- Keeps a temperature probe dry inside a stirred culture, so that it can be pulled out during a run. Depths are from the underside of the bioreactor's lid.
- Probe: 4.5 mm in diameter and 300 mm long, pushed in from above. Its tip does the measuring.
- Head: a fitting in the lid, 56 mm from the axis, with a 4.8 mm bore from 56 mm above the datum to 10 mm below it. There it has a weld socket 8.1 mm wide and 2 mm deep.
- Lower end: closed by a welded disc, 8 mm across and 1.5 mm thick.
- Culture: the smallest batch has its surface 172 mm down. The glass bottom under the part is 275 mm down.
- 37 °C in use, steam at 121 °C, up to 0.5 bar outside.
- 150 a year.

The probe's length decides how far this goes down. From the head's top to the socket's floor is 66 mm; with 232 mm of tube the bore is 298 mm deep. The 300 mm probe therefore touches the disc while 2 mm still stand out at the top.

With the disc on, the tip is 243.5 mm down. The smallest batch covers it by about 72 mm, and 31 mm remain to the glass.

A straight piece of 316L tube, sawn to length, is all it takes. The culture touches it, and it is welded at both ends.

- **Outside, 8 mm:** it stands in the 8.1 mm socket and matches the disc.
- **Bore, 4.8 mm:** the same as in the head, so the probe meets no step. Only 0.15 mm of air is left round it, which keeps the delay in the reading small.
- **Wall, 1.6 mm:** it follows from these two, and gives the welds enough metal.

CAD program (build123d, mm):

```python
"""Thermowell. z = 0 is its upper end, on the socket's floor 10 mm below the lid's underside; z runs down from there."""

from build123d import *

WELL_BORE = 4.8
TUBE_D = 8
WELL_L = 232


def turned(*corners, mode=Mode.ADD):
    """Revolves a profile of (diameter, z) corners about z; a third number chamfers that corner."""
    spots, points = [Vector(c[0] / 2, c[1]) for c in corners], []
    for k, (spot, corner) in enumerate(zip(spots, corners)):
        neighbours = spots[k - 1], spots[(k + 1) % len(spots)]
        points += [spot + (n - spot).normalized() * corner[2] for n in neighbours] if corner[2:] else [spot]
    revolve(Plane.XZ * Face(Wire.make_polygon(points)), Axis.Z, mode=mode)


def ring(outer, inner, height, z=0, mode=Mode.ADD):
    turned((inner, z), (outer, z), (outer, z + height), (inner, z + height), mode=mode)


d = TUBE_D
wall = (TUBE_D - WELL_BORE) / 2
length = WELL_L

with BuildPart() as tube:
    ring(d, d - 2 * wall, length)

result = tube.part
```
